- Shares regulated gas among the users inside a laboratory sampler.
- Gas: dry helium or nitrogen at up to 2 bar.
- In: one 1/8 inch tube. Always open: two 1/16 inch tubes, to a gauge and to a water reservoir, and a relief valve set at 2.4 bar.
- Switched: four in-line solenoid valves, 19 mm in diameter and 48 mm high, which stand upright on their threaded noses.
- All valves and fittings have 1/4-28 threads. The solenoid valves and the tube fittings seal on the floor of flat-bottom ports 7 mm deep; the relief valve and the plug that shuts the gallery have threads 4 mm long and seal on the flat face round their ports.
- The three tubes leave toward the front.
- It stands on a 2 mm plate with two holes for M3 screws from below, at (−12, −8) and (12, 8) from its centre; x runs along it and y to the rear.
- 300 are needed a year.

Four 19 mm valves in a row set the length. At 20 mm pitch they clear each other by 1 mm, and the block comes to 80 × 24 × 20 mm.

One 4 mm gallery runs the whole length, 8 mm above the base. It is drilled from both ends, so neither drill goes deeper than 40 mm. Each end is a port: one takes the relief valve, the other a plug. From every valve port a 2 mm leg drops to the gallery. The three tube ports enter from the front, with a 2.4 mm hole behind the inlet and 1.2 mm behind the fine tubes. Each tube butts on the port's floor round its hole.

The foot threads lie on a diagonal. The one at the front is 12 mm from the nearest tube port, and the other is behind the gallery.

6061-T6 bar suits dry gas, takes clean threads and mills quickly. At this volume a machined block beats any casting, which would still need every port cut.

The model, in CadQuery:

```python
"""Gas manifold."""

import math
import cadquery as cq

PORT = 6.35  # 1/4-28 flat-bottom fluid port
PITCH = {3: 0.5}
CORE = {3: 2.5, PORT: 5.45}
PORT_DEPTH, PORT_THREAD = 7, 5.5
FINE, WIDE = 1.6, 3.2  # tubes of 1/16 and 1/8 inch
PORT_HOLE = {FINE: 1.2, WIDE: 2.4}  # the tube butts on the port's floor round this hole
GAS_SIZE = (80, 24, 20)
GAS_PORTS = (-30, -10, 10, 30)
GALLERY_Z, MANIFOLD_FEET = 8, [(-12, -8), (12, 8)]
GAS_TAPS, GAS_TAP_TUBES = (0, 15, 30), (WIDE, FINE, FINE)  # regulator, gauge, reservoir


def drill(body, places, d, depth):
    """Flat-bottomed holes at places on a workplane that looks out of the face."""
    return body.cut(places.circle(d / 2).extrude(-depth, combine=False))


def tap(body, places, d, depth):
    """A blind thread, drilled three pitches deeper."""
    core, deep = CORE[d], depth + 3 * PITCH[d]
    body = drill(body, places, d, depth)
    body = drill(body, places, core, deep)
    point = cq.Solid.makeCone(
        core / 2, 0, core / 2 / math.tan(math.radians(70)),
        pnt=cq.Vector(0, 0, -deep), dir=cq.Vector(0, 0, -1),
    )
    return body.cut(places.eachpoint(lambda loc: point.moved(loc), True))


def port(body, places):
    body = drill(body, places, PORT, PORT_THREAD)
    return drill(body, places, CORE[PORT], PORT_DEPTH)


def tube_port(body, places, tube, depth):
    return drill(port(body, places), places, PORT_HOLE[tube], depth)


def manifold(size, stations, gallery, leg):
    # A port at each end of the gallery, and one on top for each valve
    left = cq.Workplane("ZY", origin=(-size[0] / 2, 0, GALLERY_Z)).pushPoints([(0, 0)])
    right = cq.Workplane("YZ", origin=(size[0] / 2, 0, GALLERY_Z)).pushPoints([(0, 0)])
    tops = cq.Workplane("XY", origin=(0, 0, size[2])).pushPoints([(x, 0) for x in stations])
    feet = cq.Workplane("YX").pushPoints([(y, x) for x, y in MANIFOLD_FEET])

    bar = cq.Workplane("XY").box(*size, centered=(True, True, False)).edges("|Z").fillet(2)
    for places in (left, right, tops):
        bar = port(bar, places)
    bar = drill(bar, left, gallery, size[0])
    bar = drill(bar, tops, leg, size[2] - GALLERY_Z)
    return tap(bar, feet, 3, 8)


bar = manifold(GAS_SIZE, GAS_PORTS, 4, 2)
for x, tube in zip(GAS_TAPS, GAS_TAP_TUBES):
    place = cq.Workplane("XZ", origin=(x, -GAS_SIZE[1] / 2, GALLERY_Z)).pushPoints([(0, 0)])
    bar = tube_port(bar, place, tube, GAS_SIZE[1] / 2)

result = bar
```
